This plate closes a gripper's vacuum chamber and houses a check valve behind each of 59 rubber cups. Cups point down. Datum: centre of its sealing foot, Z toward the cups, in mm.

- Cups: nine columns at 6.5, seven rows at 6; rows alternately at X +0.65 and -0.65. Sockets of 3.7 bore, 1.85 deep, start at Z 5.1. The cups' common skirt, 57.8 x 41.3 inside, drops over the plate down to Z 0.
- Four sleeves replace cups at X -20.15 and 18.85, Y ±12: 4.7 shank, 7.4 flange from Z 4.3 to 5.1. Their O-rings, 1.5 thick, lie at Z 0.
- Below: a gasket frame, 57.5 x 41, 3 wide; chamber floor at Z -1.5; 6 mm bosses up to Z 2.5 at (±10, ±13) and (±21, -2), 13 mm at the centre, round the G1/8 vacuum port, whose fitting may reach Z 2.5.
- Valve parts: 2 mm glass ball, 3 x 0.1 screen.
- Supply: 60 L/min free, 25 at 60 kPa. Pull: 44 N.
- It must not fit end for end.
- 1,500 yearly.

Fifty-nine identical valves in one piece call for injection moulding. PBT-GF30 is stiff enough for the rim and can be heat-staked.

Each valve has a 2.4 mm bore, a 90° seat and a 0.8 mm outlet. A vee notch of 0.03 mm² in the seat empties cups that seal late. It passes 0.36 L/min, so 59 shut valves draw 21 L/min. The screen drops in after the ball, and the nipple's rim is staked 0.3 mm over it. Plain 4.1 mm nipples stretch the sockets by 0.4 mm.

The deck is 1.6 mm thick with its underside at Z 3.5, 1 mm above the bosses. Ribs of 1.2 mm tie the rim to the sleeve bosses, which end at Z 1.2 and squeeze the O-rings by a fifth. The rim's foot is rounded where it presses the gasket.

Four domes reach the chamber floor and share the vacuum load with the seals. Two stand at (±21, 3), so a plate turned end for end lands on the bosses there.

The part in CadQuery (millimetres):

```python
"""Valve plate."""

import math
import cadquery as cq

COLUMNS, ROWS = 9, 7
PITCH, ROW_PITCH, STAGGER = 6.5, 6, 1.3
SCREW_COLUMNS, SCREW_ROWS = (1, 7), (1, 5)
BASE_H = 5.5
CHAMBER_DEPTH = 1.5
STUD_L, STUD_GAP = 8, 1  # the longest stud end of ISO 1179, and the air's way over it
DOWEL_X, DOWEL_Y = 42, -2  # off the centre line, so that the gripper goes on one way only
LEAD_IN = 0.3
GASKET_T = 2
GASKET_SQUEEZE = 0.5
PLATE_L, PLATE_W, PLATE_R, PLATE_WALL, PLATE_DRAFT = 57.6, 41.1, 1, 1.6, 1
RIM_T, RIM_FOOT_R, RIB_T, RIB_R, RIB_X, RIB_Y = 1.3, 0.5, 1.2, 0.6, 32, 17  # the ribs tie the sleeves' bosses to the rim
BOSS_D, BOSS_BORE, ROOT_R = 9, 5, 0.3
DOME_D, KEY_Y = 2, 3  # turned end for end, the two key domes land on the dowel bosses, 4 too high for the screws
NIPPLE_D, NIPPLE_H = 4.1, 1.85  # wider than a lip seals, so the vacuum holds a cup on harder than it holds the work
NIPPLE_LEAD, TIP_D = 0.4, 3.8
STAKE_BORE, STAKE_H, CREST_D = 2.4, 0.25, 3.5  # each nipple's rim is heat-staked over its screen, which shuts the ball in
BALL_D, BALL_TRAVEL, VALVE_BORE, OUTLET_D, SEAT_ANGLE = 2, 0.8, 2.4, 0.8, 90
BLEED_W, BLEED_DEPTH, BLEED_FLOOR = 0.3, 0.2, 0.2  # vee notch in each seat, passes 0.36 L/min and a grain of 0.15
SCREEN_D, SCREEN_PLAY = 3, 0.1
MESH_WIRE = 0.05
FLANGE_D, FLANGE_T, FLANGE_PLAY = 7.4, 0.8, 0.3  # sunk in the valve plate, which it holds down
ORING_GAP = 1.2
FLOOR_Z = BASE_H - CHAMBER_DEPTH
PLATE_Z = FLOOR_Z + GASKET_T - GASKET_SQUEEZE
RIM_H = STUD_L + STUD_GAP - PLATE_Z
PLATE_H = RIM_H + PLATE_WALL
SCREEN_T = 2 * MESH_WIRE
SCREEN_Z = PLATE_Z + PLATE_H + NIPPLE_H - STAKE_H - SCREEN_T
BALL_Z = SCREEN_Z - BALL_TRAVEL - BALL_D / 2


def grid_place(column, row):
    return ((column - (COLUMNS - 1) / 2) * PITCH + (-1) ** row * STAGGER / 2, (row - (ROWS - 1) / 2) * ROW_PITCH)


SCREWS = [grid_place(c, r) for r in SCREW_ROWS for c in SCREW_COLUMNS]
CUPS = [grid_place(c, r) for r in range(ROWS) for c in range(COLUMNS) if grid_place(c, r) not in SCREWS]
DOWELS = [(side * DOWEL_X / 2, DOWEL_Y) for side in (-1, 1)]
DOMES = [(0, side * RIB_Y / 2) for side in (-1, 1)] + [(x, KEY_Y) for x, _ in DOWELS]


def tan(degrees):
    return math.tan(math.radians(degrees))


def nipple(staked):
    """Plain spigot that one cup's socket is stretched over. Its rim is moulded upright, and staked in over the screen."""
    ledge, recess_r, r = SCREEN_Z - PLATE_Z, (SCREEN_D + SCREEN_PLAY) / 2, NIPPLE_D / 2
    fold, tip = ledge + SCREEN_T, PLATE_H + NIPPLE_H
    rim = [(TIP_D / 2, tip), (STAKE_BORE / 2, tip), (STAKE_BORE / 2, fold), (recess_r, fold)]
    if not staked:  # the same volume, as a tapered ring on the tip
        root_r, crest_r = TIP_D / 2, CREST_D / 2
        ring = (root_r ** 2 + root_r * crest_r + crest_r ** 2) / 3 - recess_r ** 2
        crest = tip + STAKE_H * (recess_r ** 2 - STAKE_BORE ** 2 / 4) / ring
        rim = [(root_r, tip), (crest_r, crest), (recess_r, crest)]
    return (
        cq.Workplane("XZ")
        .polyline([(0, RIM_H), (r + (tip - NIPPLE_LEAD - RIM_H) * tan(PLATE_DRAFT / 2), RIM_H), (r, tip - NIPPLE_LEAD), *rim,
                   (recess_r, ledge), (0, ledge)])
        .close()
        .revolve(360, (0, 0, 0), (0, 1, 0))
    )


def valve_passage():
    """The hollow of one valve: ball bore, seat with its bleed notch, and outlet."""
    slope = tan(SEAT_ANGLE / 2)
    apex = BALL_Z - PLATE_Z - BALL_D / 2 / math.sin(math.radians(SEAT_ANGLE / 2))
    ledge = SCREEN_Z - PLATE_Z
    seat_top, seat_foot = apex + VALVE_BORE / 2 / slope, apex + OUTLET_D / 2 / slope
    mouth_r = VALVE_BORE / 2 + (ledge - seat_top) * tan(PLATE_DRAFT)
    # the notch runs up the seat, under the ball
    keel = BLEED_DEPTH / math.sin(math.radians(SEAT_ANGLE / 2))
    vee = cq.Wire.makePolygon(
        [cq.Vector(0, 0, apex - keel), cq.Vector(0, BLEED_W, apex + keel), cq.Vector(0, -BLEED_W, apex + keel)], close=True
    )
    notch = cq.Solid.extrudeLinear(cq.Face.makeFromWires(vee), cq.Vector(BALL_D / 2, 0, BALL_D / 2 / slope))
    above_floor = (
        cq.Workplane("XY", origin=(0, 0, RIM_H + BLEED_FLOOR))
        .box(2 * BALL_D, 2 * BALL_D, BALL_D, centered=(True, True, False))
    )
    return (
        cq.Workplane("XZ")
        .polyline([(0, RIM_H), (OUTLET_D / 2, RIM_H), (OUTLET_D / 2, seat_foot),
                   (VALVE_BORE / 2, seat_top), (mouth_r, ledge), (0, ledge)])
        .close()
        .revolve(360, (0, 0, 0), (0, 1, 0))
        .union(above_floor.intersect(cq.Workplane(obj=notch)))
    )


def rounded(length, width, radius):
    return cq.Sketch().rect(length, width).vertices().fillet(radius).reset()


def drafted(outline, height):
    """Solid that stands on a smooth outline of lines and arcs, and narrows upwards by the plate's draft."""
    up = cq.Vector(0, 0, height)
    walls, crest = [], []
    for edge in outline.outerWire().Edges():
        feet = [edge.positionAt(d) for d in (0, 0.5, 1)]
        inward = [edge.tangentAt(d).cross(cq.Vector(0, 0, 1)) for d in (0, 0.5, 1)]
        probe = feet[1] + inward[1] * 0.1
        if outline.distance(cq.Vertex.makeVertex(probe.x, probe.y, probe.z)) > 0.01:
            inward = [direction * -1 for direction in inward]
        tops = [foot + direction * (height * tan(PLATE_DRAFT)) + up for foot, direction in zip(feet, inward)]
        if edge.geomType() == "LINE":
            wall = cq.Wire.makePolygon([feet[0], feet[2], tops[2], tops[0]], close=True)
            walls.append(cq.Face.makeFromWires(wall))
            crest.append(cq.Edge.makeLine(tops[0], tops[2]))
        else:
            centre = edge.arcCenter()
            swing = (feet[0] - centre).cross(feet[1] - centre)
            section = cq.Wire.makePolygon([feet[0], tops[0], centre + up, centre], close=True)
            sector = cq.Solid.revolve(section, [], math.degrees(edge.Length() / edge.radius()), centre, centre + swing)
            walls += [face for face in sector.Faces() if face.geomType() == "CONE"]
            crest.append(cq.Edge.makeThreePointArc(*tops))
    roof = cq.Face.makeFromWires(cq.Wire.combine(crest, 1e-5)[0])
    return cq.Solid.makeSolid(cq.Shell.makeShell([outline, roof, *walls]))


def hollow(outline, depth):
    """One drafted hollow under the valve plate's deck, with rounded roots."""
    return cq.Workplane(obj=drafted(outline, depth)).faces(">Z").edges().fillet(ROOT_R).val()


def at(places, shape):
    return cq.Workplane("XY").pushPoints(places).eachpoint(lambda place: shape.moved(place))


staked = True  # the plate as assembled; False draws it as moulded, for the toolmaker

spigot, passage = nipple(staked), valve_passage()
boss_end, lean = BASE_H + ORING_GAP - PLATE_Z, tan(PLATE_DRAFT)
bore_h, dome_h = PLATE_H - FLANGE_T - boss_end, PLATE_Z + RIM_H - FLOOR_Z
hollow_l, hollow_w = PLATE_L - 2 * RIM_T, PLATE_W - 2 * RIM_T

# deck and rim, both drafted from the deck's underside
outline = rounded(PLATE_L, PLATE_W, PLATE_R)
deck = cq.Workplane("XY", origin=(0, 0, RIM_H)).placeSketch(outline).extrude(PLATE_WALL, taper=PLATE_DRAFT)
rim = (
    cq.Workplane(cq.Plane((0, 0, RIM_H), (1, 0, 0), (0, 0, -1)))
    .placeSketch(outline)
    .extrude(RIM_H, taper=PLATE_DRAFT)
)
plate = deck.union(rim).faces(">Z").edges().chamfer(LEAD_IN)

# the rim's rounded foot presses into the gasket, and the air passes under ribs and bosses
air_way = drafted(rounded(hollow_l, hollow_w, RIB_R).faces().vals()[0], boss_end)
plate = plate.cut(cq.Workplane(obj=air_way)).faces("<Z").edges().fillet(RIM_FOOT_R)

# cored out between the ribs and the bosses that press the O-rings
cells = (
    cq.Sketch()
    .rect(hollow_l - 2 * boss_end * lean, hollow_w - 2 * boss_end * lean)
    .push([(-STAGGER / 2 + side * RIB_X / 2, 0) for side in (-1, 1)])
    .rect(RIB_T, PLATE_W, mode="s")
    .reset()
    .push([(0, side * RIB_Y / 2) for side in (-1, 1)])
    .rect(PLATE_L, RIB_T, mode="s")
    .reset()
    .push(SCREWS)
    .circle(BOSS_D / 2, mode="s")
    .reset()
    .clean()
    .vertices()
    .fillet(RIB_R - boss_end * lean)
    .reset()
)
hollows = [hollow(cell.moved(cq.Location((0, 0, boss_end))), RIM_H - boss_end) for cell in cells.faces().vals()]
plate = plate.cut(cq.Workplane("XY").newObject(hollows))

# domes that stand on the chamber's floor
dome = cq.Solid.makeCone(DOME_D / 2, DOME_D / 2 + dome_h * lean, dome_h, cq.Vector(0, 0, RIM_H - dome_h))
plate = plate.union(at(DOMES, dome))

# sleeve holes, counterbored for the flanges
bore = cq.Solid.makeCone(BOSS_BORE / 2 + bore_h * tan(PLATE_DRAFT / 2), BOSS_BORE / 2, bore_h, cq.Vector(0, 0, boss_end))
sink_r = (FLANGE_D + FLANGE_PLAY) / 2
sink = cq.Solid.makeCone(sink_r, sink_r + FLANGE_T * lean, FLANGE_T, cq.Vector(0, 0, PLATE_H - FLANGE_T))
plate = plate.cut(at(SCREWS, bore)).cut(at(SCREWS, sink))

# valves
plate = plate.union(at(CUPS, spigot.val())).cut(at(CUPS, passage.val()))

result = plate
```
